Two cable receptacles must sit side by side on top of a servo motor, facing along its shaft. Design the box that carries them; 12,000 a year.

From the centre of the motor's flat, bare pedestal, 67 mm wide and 32 mm long:
- Leads rise through an opening 57 × 17 mm.
- Holes for 2.9 mm thread-forming screws at 29.7 mm to each side and at the middle, in rows 12 mm ahead and 12 mm behind. The box must also fit turned half round.
- A 1.5 mm rubber gasket goes between, to be squeezed 20%.
- Each receptacle has a 30.6 mm square metal flange, four 2.9 mm screws on a 24.6 mm square, a 21 mm tail reaching 9 mm back, and a 1 mm gasket, also squeezed 20%.
- Height up to 46 mm.
- Box and receptacles must be earthed through their fixings.
- Dripping water must stay out.

It has to conduct, seal and hold screw threads, so it is die-cast A380, 67.8 mm wide, 31 mm deep and 32.9 mm high.

Rubber alone would leave the screws as the only earth path and let them squeeze it at will. Four studs under the foot, milled to 1.2 mm, stop the gasket at 20% and touch the bare pedestal. The three screw seats are spot-faced as a second earth path. In front, collars 0.8 mm high round the eight receptacle screws set the gap for the 1 mm gaskets.

The receptacles stand 35.4 mm apart, which leaves 4.8 mm between flanges. One long screw goes down there from the top, inside a front wall 6.5 mm thick. The same wall takes the receptacle screws in blind holes, so no water enters by them.

Elsewhere the wall is 2.5 mm. Behind the receptacles the roof slopes down, and the hood narrows to leave the two rear foot screws open to a screwdriver.

CAD program (CadQuery, mm):

```python
"""Connector box, from the middle of its foot's underside, 1.2 above the pedestal; z up, front toward -y."""

import cadquery as cq

TAPPER_PILOT = 2.4
TAPPER_CLEAR = 3.3
BOX_W, BOX_L, BOX_H, BOX_FOOT, BOX_BLOCK, BOX_CORNER = 67.8, 31, 32.9, 2.5, 11.5, 2.5
BOX_WALL, BOX_FRONT_WALL, HOOD_W, HOOD_H = 2.5, 6.5, 42, 19
BOX_SCREW_X, BOX_SCREW_Y, BOX_SCREW_SEAT = 29.7, 12, 31.8
BOND_CUT, BOND_SPOT_D = 0.3, 6  # stud ends and screw seats are machined and stay bare: they earth the box
BOX_SEATS = [height - BOND_CUT for height in (BOX_FOOT, BOX_FOOT, BOX_SCREW_SEAT)]
BOX_STOP_H = 1.2
BOX_STOP_D = 3.4
BOX_STOP_OFF = 5.5
SHELL_X, SHELL_UP, SHELL_HOLE = 17.7, 17.4, 22
SHELL_SCREWS = 24.6
SHELL_SCREW_DEPTH = 6
SHELL_STOP_H = 0.8
SHELL_STOP_D = 5.6


def both_sides(corners):
    """The corners of a right half, followed by those of the left."""
    return corners + [(-x, y) for x, y in reversed(corners)]


def drilled(d, depth):
    """The room of a drilled hole from z = 0 down, with its point."""
    return (
        cq.Workplane("XZ")
        .polyline([(0, 0), (d / 2, 0), (d / 2, -depth), (0, -depth - 0.3 * d)])
        .close()
        .revolve(360, (0, 0, 0), (0, 1, 0))
        .val()
    )


def placed(workplane, points, solid):
    """Copies of a solid, standing on a workplane at points."""
    return workplane.pushPoints(points).eachpoint(lambda loc: solid.moved(loc), True)


BOX_FACE = cq.Plane(origin=(0, -BOX_L / 2, SHELL_UP), xDir=(1, 0, 0), normal=(0, -1, 0))
BOX_SCREWS = [(-BOX_SCREW_X, BOX_SCREW_Y), (BOX_SCREW_X, BOX_SCREW_Y), (0, -BOX_SCREW_Y)]
BOX_STOPS = [(side * x, y) for x, y in ((BOX_SCREW_X - BOX_STOP_OFF, BOX_SCREW_Y), (BOX_STOP_OFF, -BOX_SCREW_Y)) for side in (1, -1)]
SHELL_PLACES = [(-SHELL_X, 0), (SHELL_X, 0)]
SHELL_CORNERS = [
    (x + sx * SHELL_SCREWS / 2, y + sy * SHELL_SCREWS / 2)
    for x, y in SHELL_PLACES for sx in (1, -1) for sy in (1, -1)
]


def hood(wall, front, taper, radius):
    """Full width behind the receptacles, then narrowing past the foot screws under a sloping roof."""
    knee, back = BOX_BLOCK - BOX_L / 2 - wall / 3, BOX_L / 2 - 0.5 - wall
    roof = cq.Plane(origin=(0, BOX_L / 2, HOOD_H), xDir=(1, 0, 0), normal=(0, 1, 1))
    above = cq.Workplane(roof).workplane(offset=-wall).rect(200, 200).extrude(100)
    return (
        cq.Workplane("XY")
        .polyline(both_sides([(BOX_W / 2 - wall, front), (BOX_W / 2 - wall, knee), (HOOD_W / 2 - wall / 2, back)]))
        .close()
        .extrude(BOX_H - wall, taper=taper)
        .cut(above)
        .edges("not <Z")
        .fillet(radius)
    )


def shell_bores():
    inward = cq.Plane(origin=(0, -BOX_L / 2, SHELL_UP), xDir=(1, 0, 0), normal=(0, 1, 0))
    return (
        cq.Workplane(inward)
        .pushPoints(SHELL_PLACES)
        .circle(SHELL_HOLE / 2 + 0.3)
        .extrude(BOX_FRONT_WALL + 1.5, taper=3.5)
    )


def box_casting():
    front = -BOX_L / 2
    foot = (
        cq.Workplane("XY")
        .moveTo(-BOX_W / 2, front - 1)
        .lineTo(BOX_W / 2, front - 1)
        .lineTo(BOX_W / 2, BOX_L / 2 - BOX_CORNER)
        .tangentArcPoint((-BOX_CORNER, BOX_CORNER))
        .lineTo(-BOX_W / 2 + BOX_CORNER, BOX_L / 2)
        .tangentArcPoint((-BOX_CORNER, -BOX_CORNER))
        .close()
        .extrude(BOX_FOOT, taper=1)
    )
    casting = (
        hood(0, front - 6, 1, 3.2)
        .union(foot)
        .cut(cq.Workplane(BOX_FACE).rect(200, 200).extrude(50))
        .cut(hood(BOX_WALL, front + BOX_FRONT_WALL, 1.7, 1.5))
    )
    # Seat of the long screw, between the receptacles
    seat = (
        cq.Workplane("XY", origin=(0, -BOX_SCREW_Y - 3, BOX_SCREW_SEAT))
        .slot2D(6 + 6.4, 6.4, 90)
        .extrude(3, taper=-8)
    )
    box_stop = cq.Solid.makeCone(BOX_STOP_D / 2 - 0.1, BOX_STOP_D / 2, BOX_STOP_H + BOND_CUT)
    shell_stop = cq.Solid.makeCone(SHELL_STOP_D / 2, SHELL_STOP_D / 2 - 0.1, SHELL_STOP_H)
    return (
        casting.cut(seat)
        .cut(shell_bores())
        .union(placed(cq.Workplane("XY", origin=(0, 0, -BOX_STOP_H - BOND_CUT)), BOX_STOPS, box_stop))
        .union(placed(cq.Workplane(BOX_FACE), SHELL_CORNERS, shell_stop))
    )


bond_spots = placed(
    cq.Workplane("XY"),
    [(x, y, seat) for (x, y), seat in zip(BOX_SCREWS, BOX_SEATS)],
    cq.Solid.makeCylinder(BOND_SPOT_D / 2, 2),
)
screw_holes = cq.Workplane("XY").pushPoints(BOX_SCREWS).circle(TAPPER_CLEAR / 2).extrude(BOX_H + 1, both=True)
shell_holes = placed(
    cq.Workplane(BOX_FACE).workplane(offset=SHELL_STOP_H),
    SHELL_CORNERS,
    drilled(TAPPER_PILOT, SHELL_SCREW_DEPTH),
)

result = (
    box_casting()
    .cut(cq.Workplane("XY", origin=(0, 0, -BOX_STOP_H)).rect(200, 200).extrude(-10))
    .cut(bond_spots)
    .cut(screw_holes)
    .cut(shell_holes)
)
```
